A robot's first axis needs a fixed end stop on its base. Heights are above the base's foot. The stop stands 148 mm from the axis in a cast boss, 44 across, with its mouth at 155 and a reamed hole 22 H7, 50 deep. A polyurethane sleeve, 28 outside and 44 long, is pushed over it and rests on the boss.

A dog on the turning part swings round and hits the sleeve from either side. Its tongue spans heights 186 to 205, its lower corners rounded to 3 mm. The dog's wider body passes overhead, with its underside at 205.

The drive can press with 2,400 N m, and the stop must stay straight under that. In a crash at full speed it may bend, but must not snap, and a fitter must be able to replace it. We need 300 a year, plus spares.

The drive's peak gives 2,400 / 0.148 = 16.2 kN. The tongue's flat flank and the sleeve overlap from 189 to 199, so the force acts about 39 mm above the boss. In a 22 mm pin the stress is 16.2 kN × 39 mm / 1,040 mm³ = 608 MPa.

Plain C45 would yield. Quenched and tempered 42CrMo4, at about 750 MPa yield, stays straight and is tough enough to bend in a crash instead of breaking.

The pin is plain and 96 mm long, turned from bar. It fills the 50 mm hole and ends at 201, which leaves 4 mm under the dog's body. The diameter is 21.96, a slip fit set in light retaining compound, so a bent pin can be drawn out. Both ends have 1 mm chamfers for entry into hole and sleeve.

The part in CadQuery (millimetres):

```python
"""Stop pin."""

import cadquery as cq

SLIP = 0.02  # off the radius of a made spigot

BOX_TOP = 155
STOP_HOLE_D, STOP_HOLE_DEPTH = 22, 50
STOP_PIN_TOP = 201

result = (
    cq.Workplane("XY", origin=(0, 0, BOX_TOP - STOP_HOLE_DEPTH))
    .circle(STOP_HOLE_D / 2 - SLIP)
    .extrude(STOP_PIN_TOP - (BOX_TOP - STOP_HOLE_DEPTH))
    .faces("<Z or >Z")
    .edges()
    .chamfer(1)
)
```
